- A friction coupling in a pipette's trim mechanism: a turning sleeve must take a loose ring along, yet slip when the ring is held.
- Drag about 8 N·mm, much the same in both directions.
- Sleeve: 13.2 mm across, with a groove 12.7 mm across at its floor and 0.7 mm wide there.
- Ring round it: bore 14.2 mm at the groove, outside 17.8 mm. It has two notches right through its wall, open at the top edge that goes on first, each 14° wide, centred 40° either side of the front.
- Slips through up to 16 turns at each change of volume.
- Goes on over the sleeve before the ring does.
- Steam at 121 °C; 20,000 a year.

Only 0.5 mm lies between sleeve and ring, so I use a single hoop of 0.6 mm wire sunk in the groove. It leaves 0.15 mm to the ring's bore. Stainless 301 spring wire stands the steam, and a wire bender makes the whole shape in one pass.

The hoop wraps 270° and is open at the front, so it can be spread over the sleeve. It is wound tighter than it sits, and that closing force makes the friction. The free diameter will be tuned on test to reach 8 N·mm.

Each end kinks outward by 80° into a 1.2 mm tail that stands in a notch. Whichever way the sleeve turns, the leading tail touches first, after about 1°; the trailing one has some 6° to spare. The ring's reaction then pushes the hoop open. It cannot wind itself tight and seize.

The model, in CadQuery:

```python
"""Drag spring."""

import math
import cadquery as cq

DRAG_WIRE = 0.6
DRAG_R = 6.65
DRAG_WRAP = 270
DRAG_BEND = 1.2
DRAG_KINK = 80
DRAG_TAIL = 1.2


def polar(radius, angle, centre=(0, 0)):
    a = math.radians(angle)
    return (centre[0] + radius * math.cos(a), centre[1] + radius * math.sin(a))


def mirrored(point):
    return (-point[0], point[1])


# Right-hand end of the wrap, its outward kink and its tail
start = 90 - DRAG_WRAP / 2
wrap_end = polar(DRAG_R, start)
bend_centre = polar(DRAG_R + DRAG_BEND, start)
kink_mid = polar(DRAG_BEND, start + 180 + DRAG_KINK / 2, bend_centre)
kink_end = polar(DRAG_BEND, start + 180 + DRAG_KINK, bend_centre)
heading = start + 270 + DRAG_KINK
tip = polar(DRAG_TAIL, heading, kink_end)

# Drawn as it sits in the groove. Wound tighter than this, it grips the sleeve with about 8 N mm, and takes the ring
# along by its tails
path = (
    cq.Workplane("XY")
    .moveTo(*tip)
    .lineTo(*kink_end)
    .threePointArc(kink_mid, wrap_end)
    .threePointArc((0, DRAG_R), mirrored(wrap_end))
    .threePointArc(mirrored(kink_mid), mirrored(kink_end))
    .lineTo(*mirrored(tip))
)
spring = (
    cq.Workplane(
        cq.Plane(
            origin=(*tip, 0),
            xDir=(0, 0, 1),
            normal=(*polar(1, heading + 180), 0),
        )
    )
    .circle(DRAG_WIRE / 2)
    .sweep(path)
)

result = spring
```
